At the top of a soft, air-driven robot leg, two silicone bellows side by side must be fixed to a rigid plate in a way that lets a worn leg come off undamaged. The plate is 1.6 mm thick, with six 4 mm holes at x 0 and ±11, y ±5 mm from the leg's middle. Above it 1.9 mm is free out to x ±13.1, and only 0.8 mm beyond. Below, the closed roofs of the bellows are bonded on; each has a key 4.5 x 8 mm and 0.6 mm high, at x ±8.25. Pillars on both sides leave 20.6 mm in y. The joint is pressed with up to 3.7 N when the leg stands and carries the leg's 31 g when it lifts. Twelve are used a year.

Silicone bonds well to silicone but poorly to a printed plate, so this lid is glued to the bellows and only buttoned to the plate. It is cast in silicone in a printed tray and cover, from which the soft stud heads strip out.

The base is 30 x 20 mm and 1.4 mm thick. Two sockets underneath, 4.7 x 8.2 mm and 0.7 mm deep, take the roofs' keys with a 0.1 mm glue gap and so place the bellows.

Six studs fill the 4 mm holes, with necks as long as the plate is thick. Their heads are 5.6 mm across, so each must be squeezed through its hole and then holds; a lifted leg pulls with only 0.3 N, 0.05 N a stud. The heads are 1.2 mm high and taper to 3.4 mm. The taper eases them in and keeps the outer ones under the 0.8 mm limit beyond x ±13.1.

The model, in CadQuery:

```python
"""Root lid. The top of the stack, buttoned into the adapter; z = 0 is the adapter's top."""

import cadquery as cq

LEG_W = 30
LEG_D = 20
COLUMN = 16.5
RIM_R = 2
ROOT_T = 1.4
GLUE_GAP = 0.1
KEY = (4.5, 8, 0.6)
STUD_GRID, STUD_D, STUD_HEAD = (11, 10, 3, 2), 4, (5.6, 1.2)
ADAPTER_T = 1.6


def key_sockets(z):
    """In a lid's underside, for the keys on the roof below."""
    return (
        cq.Workplane("XY", origin=(0, 0, z))
        .rarray(COLUMN, 1, 2, 1)
        .box(
            KEY[0] + 2 * GLUE_GAP,
            KEY[1] + 2 * GLUE_GAP,
            KEY[2] + GLUE_GAP,
            centered=(True, True, False),
        )
    )


stud = (
    cq.Workplane("XZ")
    .polyline(
        [
            (0, -ADAPTER_T),
            (STUD_D / 2, -ADAPTER_T),
            (STUD_D / 2, 0),
            (STUD_HEAD[0] / 2, 0),
            (STUD_D / 2 - 0.3, STUD_HEAD[1]),
            (0, STUD_HEAD[1]),
        ]
    )
    .close()
    .revolve(360, (0, 0, 0), (0, 1, 0))
)
studs = cq.Workplane("XY").rarray(*STUD_GRID).eachpoint(lambda loc: stud.val().moved(loc))

root = (
    cq.Workplane("XY", origin=(0, 0, -ADAPTER_T))
    .rect(LEG_W, LEG_D)
    .extrude(-ROOT_T)
    .edges("|Z")
    .fillet(RIM_R)
    .cut(key_sockets(-ADAPTER_T - ROOT_T))
    .union(studs)
)

result = root
```
